Inside a slotted tube, a lead screw pushes this carriage along. It carries the drive out through the slot to a block that rides on the tube's outside.

Datum: screw axis (z up), the carriage's rear end (y, forward).
- Tube: bore 20.6, slot 9.5 wide in the top, its corners rounded to 2. The slot is closed at both ends, so the carriage must go in through the tube's open front end.
- Screw: 9.5 diameter.
- Nut: 9/16-18 stub, 9.5 long, entering from the front with its shoulder at y 32. Its body is round, 16 across, for the next 6 mm. It must not unscrew, wherever its thread stops.
- Block: two bushings press down at z 11, at y 6.5 and 17.5, each with an M4 thumbscrew through it that reaches down to z 5.5.

The drive pushes with up to 79 N. The rear end of the slot is a stop. Dry, some acid vapour. 800 a year.

Getting it into the tube shapes this part. The body is a 17.6 cylinder, 32 long, with a fin on top that reaches z 11, so the whole is 19.8 high. Lowered by 1.3, it passes down the 20.6 bore; at the slot it is lifted and the fin enters. For that the fin's top edges are bevelled down to a land 6 wide.

The fin is 9 wide, 0.25 clear of the slot on each side, and its ends are rounded to 2.5 to suit the slot's corners. It is 38 long and overhangs the nut by 6. There an M3 set screw at y 35 bites the nut's round body, at whatever angle the thread has stopped.

The M4 holes run through to the 10.3 bore, which gives about 5 mm of thread. Aluminium 6061-T6 holds these small threads under repeated use. It is milled in three set-ups and anodised against the vapour.

The model, in CadQuery:

```python
"""Y carriage. Low enough to pass through the tube off centre before its fin is lifted into the slot.

Here y runs to the rear, and the carriage's rear end lies at y -3: the brief's y is -3 less this one. z is the brief's.
"""

import math
import cadquery as cq

OVERTRAVEL = 2
ARM_SLOT_REAR = -1
ARM_SLOT_R = 2
SADDLE_D = 17.6
SADDLE_L = 32
SADDLE_BORE = 10.3
SADDLE_NECK = 8.2
SADDLE_SHOULDER = 5.3
FIN_W, FIN_L, FIN_TOP, FIN_LAND, FIN_SIDE = 9, 38, 11, 6, 10.3
SADDLE_Y = ARM_SLOT_REAR - OVERTRAVEL
Y_NUT_THREAD = 14.29
Y_NUT_STUB = 9.5
NUT_LOCK_Y = SADDLE_Y - (SADDLE_L + FIN_L) / 2  # a set screw bites the nut's round body, wherever its thread has stopped
THUMB_Y = (-9.5, -20.5)
PITCH = {3: 0.5, 4: 0.7, 5: 0.8, 6: 1, 8: 1, 12: 1, Y_NUT_THREAD: 1.411}


def polar(radius, angle):
    return radius * math.cos(math.radians(angle)), radius * math.sin(math.radians(angle))


def core(m):
    """The stock drill for a thread."""
    return round((m - PITCH[m]) * 20) / 20


def front(y):
    """Sketch plane (x, z) at y; it faces the front."""
    return cq.Workplane("XZ", origin=(0, y, 0))


r, corner = SADDLE_D / 2, (SADDLE_SHOULDER, SADDLE_NECK)
side = polar(r, math.degrees(math.atan2(corner[1], corner[0]) - math.acos(r / math.hypot(*corner))))
crown = [(FIN_W / 2, SADDLE_NECK), (FIN_W / 2, FIN_SIDE), (FIN_LAND / 2, FIN_TOP)]

fin = (
    cq.Workplane("XY", origin=(0, SADDLE_Y - FIN_L / 2, SADDLE_NECK))
    .rect(FIN_W, FIN_L)
    .extrude(FIN_TOP - SADDLE_NECK)
    .edges("|Z")
    .fillet(ARM_SLOT_R + 0.5)
    .intersect(front(SADDLE_Y).polyline(crown + [(-x, z) for x, z in crown[::-1]]).close().extrude(FIN_L))
)

saddle = (
    front(SADDLE_Y)
    .moveTo(*side)
    .threePointArc((0, -r), (-side[0], side[1]))
    .lineTo(-corner[0], corner[1])
    .lineTo(*corner)
    .close()
    .extrude(SADDLE_L)
)

# Tapped holes. A blind one is drilled two pitches further.
top = cq.Workplane("XY", origin=(0, 0, FIN_TOP))
thumb_taps = top.pushPoints([(0, y) for y in THUMB_Y]).circle(4 / 2).extrude(-(FIN_TOP - 4))
lock_tap = top.center(0, NUT_LOCK_Y).circle(3 / 2).extrude(-(FIN_TOP - SADDLE_NECK))
nut_depth = Y_NUT_STUB + 2.2
nut_mouth = SADDLE_Y - SADDLE_L
nut_tap = front(nut_mouth).circle(Y_NUT_THREAD / 2).extrude(-nut_depth)
nut_drill = front(nut_mouth).circle(core(Y_NUT_THREAD) / 2).extrude(-(nut_depth + 2 * PITCH[Y_NUT_THREAD]))

result = (
    saddle.union(fin)
    .cut(front(SADDLE_Y).circle(SADDLE_BORE / 2).extrude(SADDLE_L))
    .cut(thumb_taps)
    .cut(lock_tap)
    .cut(nut_tap)
    .cut(nut_drill)
)
```
